The door bar of a breaker's key lock tilts on this pin, which crosses the slide that carries the bar and also holds one of the slide's guide rollers; 1,500 are made a year for dry cabinets. From the slide's left outer face, its two 2.5 mm walls have outer faces 32.5 mm apart, with bar, spacers and yoke between them, the roller takes up 4.1 mm outside the left wall, and a coil spring passes 8.4 mm outside it; every bore is 6.0 mm. The pin goes in from the right, must come out for service, and the bar pushes it rearwards midway between the walls with up to 63 N, from the door's 25 N and a return spring's 38 N.

Six pieces share one axis, so a single smooth shank runs through them all: 5.8 mm in 6.0 mm bores, 37.2 mm long. That length is the slide's 32.5 mm, the roller's 4.1 mm and 0.6 mm of play, so the clip cannot clamp the roller.

An 8.5 mm head, 1.5 mm thick, stops against the right wall. At the other end a clip sits in a groove 4 mm in diameter and comes off for service. The tip beyond the groove is only 1.3 mm long: it ends 6.75 mm outside the slide and stays 1.7 mm from the passing spring. Its edge is chamfered 0.3 mm to find the bores.

The pin is turned from 11SMnPb30 and zinc-plated. Taken as a beam between the middles of the walls, it sees 63 × 30 / 4 / 19.2 mm³ = 25 MPa, so the free-cutting steel has ample reserve.

CAD program (build123d, mm):

```python
"""Pivot pin, along z from its head's outer face to its tip; the slide's left outer face is at z = 34."""

from build123d import *

SHEET = 2.5
END_PLAY = 0.4
BEND_PLAY = 0.6
BREAK = 0.3
PIN = 5.8
CLIP, SMALL_CLIP = (4, 9, 0.7), (3.2, 7, 0.6)  # DIN 6799 groove, outside, thickness
GROOVE, SMALL_GROOVE = [(d, t + 0.05) for d, _, t in (CLIP, SMALL_CLIP)]
SLIDE_W = 32.5
TIP = (PIN, 1.3)
ROLLER = [(14, 1.2), (10, SHEET + END_PLAY)]
ROLLER_L = sum(length for _, length in ROLLER)
PIVOT_PIN = [(8.5, 1.5), (PIN, SLIDE_W + ROLLER_L + BEND_PLAY), GROOVE, TIP]


def reach(steps, count=None):
    """Length of the first steps of a turned piece."""
    return sum(length for _, length in steps[:count])


def between(u0, u1, v0, v1, mode=Mode.ADD):
    """Sketches a rectangle by its four sides."""
    Polygon((u0, v0), (u1, v0), (u1, v1), (u0, v1), align=None, mode=mode)


steps = PIVOT_PIN
bore = 0

with BuildPart() as pin:
    with BuildSketch(Plane.XZ) as half:
        for i, (d, length) in enumerate(steps):
            between(bore / 2, d / 2, reach(steps, i), reach(steps, i) + length)
        chamfer(half.vertices().group_by(Axis.Y)[-1].sort_by(Axis.X)[-1], BREAK)
    revolve(axis=Axis.Z)

result = pin.part
```
